The two front rotor pods of a drone show a green light, so that people on the ground can see which way it points. Design the lens.

- Datum: the pod's upright axis, at the height where its two halves meet.
- The pod is a round shell of 43 mm outer and 41.2 mm inner radius. Its window is 34.4 mm wide and 14.2 mm high, centred on the datum height.
- Behind it stands a light board, 32 × 13 mm, with its front face 34 mm from the axis. It carries three white LEDs, and the lens must close off that face.
- The light should also be seen from the side.
- Rain, sun, −20 to 40 °C; no load but the airstream.
- 200 a year.

White LEDs need a coloured lens, and 200 a year don't pay for a mould, so it is printed in green-tinted resin.

The body is 34 × 14 mm, which leaves 0.2 mm at each end of the window and 0.1 mm above and below for sealant. Its front is curved about the pod's axis at a radius of 46 mm. It therefore stands 3 mm proud of the shell, and light leaves its ends as well as its face.

From behind, a pocket of 29 × 11 mm and 6 mm deep takes the LEDs. The rim left around it, 2.5 mm at the ends and 1.5 mm above and below, is the seat for the light board, which overlaps the pocket on all sides and closes it. In front of the pocket the resin is 6 mm thick in the middle.

The model, in build123d:

```python
"""Green lens. Curved about the pod's axis; the light board closes its back."""

from build123d import *

LENS_W, LENS_H, LENS_R, LENS_BACK = 34, 14, 46, 34


def block(x, y, z, mode=Mode.ADD):
    """A box between pairs of limits."""
    with Locations((sum(x) / 2, sum(y) / 2, sum(z) / 2)):
        Box(abs(x[1] - x[0]), abs(y[1] - y[0]), abs(z[1] - z[0]), mode=mode)


with BuildPart() as lens:
    Cylinder(LENS_R, LENS_H)
    block((LENS_BACK, LENS_R), (-LENS_W / 2, LENS_W / 2), (-LENS_H / 2, LENS_H / 2), Mode.INTERSECT)
    block((LENS_BACK, LENS_BACK + 6), (2.5 - LENS_W / 2, LENS_W / 2 - 2.5), (1.5 - LENS_H / 2, LENS_H / 2 - 1.5), Mode.SUBTRACT)

result = lens.part
```
